Six distance sensors on a 100 x 20 mm circuit board look up and forward out of a robot's deck, 26° from vertical, and this part holds that board to the deck. Taking the middle of the board's underside as datum, the board has two M3 holes 36 mm to each side and 4 mm up its slope, and the deck offers two bosses for 2.9 mm screws, also 36 mm to each side, whose level lower ends lie 29.5 mm rearward and 4.15 mm higher. Each sensor sits only 0.4 mm under its window, so the angle matters; the load is just the board's own few grams. It works indoors, and 2,000 are made a year.

The job is to turn a level mounting face into one at 26°, and a single fold does that. I use 1.5 mm DC01, laser cut, folded once and zinc plated. It is far stronger than a board of a few grams needs, and thick enough to clinch standoffs into.

The fold's angle is the weak spot. The sensors stand 25 mm from the bend, so a fold that is 1° short, which is a usual error, lifts them by 25 x sin 1° = 0.44 mm, and they touch their windows. So I hold the fold to 26° ± 0.5°, with the press set on a trial piece from each batch of sheet, as springback varies. The half degree takes 0.22 mm of the gap and leaves 0.18 mm for the errors of board, standoffs and deck, so the gap is to be measured on the first decks.

The sloping face is 86 mm wide and lies under the rear part of the board only, where the two holes are. Its 4.2 mm holes take M3 standoffs 6 mm long, which leave 4.5 mm of air under the board.

Behind the bend, a level foot 16 mm long lies against the deck's bosses, with 3.4 mm holes 10 mm from the bend. These give some play to centre the sensors under their windows before the screws are tightened. The free corners have a 3 mm radius.

The model, in CadQuery:

```python
"""Range bracket, in the tilted frame of its board: the origin is the middle of the board's underside, y runs up the slope and z points square out of the board. So the level foot lies at 26 degrees here."""

import math
import cadquery as cq

LIGHT_T = 1.5
CLEAR = {2: 2.4, 3: 3.4, 4: 4.5, 5: 5.5, 6: 6.6}  # clearance holes, ISO 273
CLINCH_HOLE = {3: 4.2, 4: 5.4, 5: 6.4, 6: 8.7}  # self-clinching nuts and standoffs
RANGE_HOLES = [(-36, 4), (36, 4)]
RANGE_LEAN = 26  # degrees by which the sensors look forward of vertical
RANGE_BRACKET, RANGE_STANDOFF, RANGE_FOOT = (43, -3, 18), 6, (16, 10)  # half width, front, bend; the foot's length and its holes

t, (half, front, back) = LIGHT_T, RANGE_BRACKET
lean = math.radians(RANGE_LEAN)
way = cq.Vector(0, math.sin(lean), math.cos(lean))


def bend(r, angle, along=0):
    """The y, z of a point at radius r and an angle round the bend, then a distance along the sheet from there."""
    s, c = math.sin(angle), math.cos(angle)
    return back + r * s + along * c, -RANGE_STANDOFF - t + r * c - along * s


# The upper face of the range bracket's level foot, in the frame of its board.
foot = cq.Plane(origin=(0, *bend(2 * t, lean)), xDir=(1, 0, 0), normal=way)

result = (
    cq.Workplane("YZ")
    .moveTo(front, -RANGE_STANDOFF)
    .lineTo(*bend(t, 0))
    .threePointArc(bend(t, lean / 2), bend(t, lean))  # the fold, held to 26 +-0.5 degrees
    .lineTo(*bend(t, lean, RANGE_FOOT[0]))
    .lineTo(*bend(2 * t, lean, RANGE_FOOT[0]))
    .lineTo(*bend(2 * t, lean))
    .threePointArc(bend(2 * t, lean / 2), bend(2 * t, 0))
    .lineTo(front, -RANGE_STANDOFF + t)
    .close()
    .extrude(half, both=True)
    .edges("|Z")
    .fillet(3)
    .edges(cq.selectors.ParallelDirSelector(way))
    .fillet(3)
    .copyWorkplane(cq.Workplane("XY", origin=(0, 0, -RANGE_STANDOFF + t)))
    .pushPoints(RANGE_HOLES)
    .hole(CLINCH_HOLE[3], t)
    .copyWorkplane(cq.Workplane(foot))
    .pushPoints([(x, RANGE_FOOT[1]) for x, _ in RANGE_HOLES])
    .hole(CLEAR[3], t)
)
```
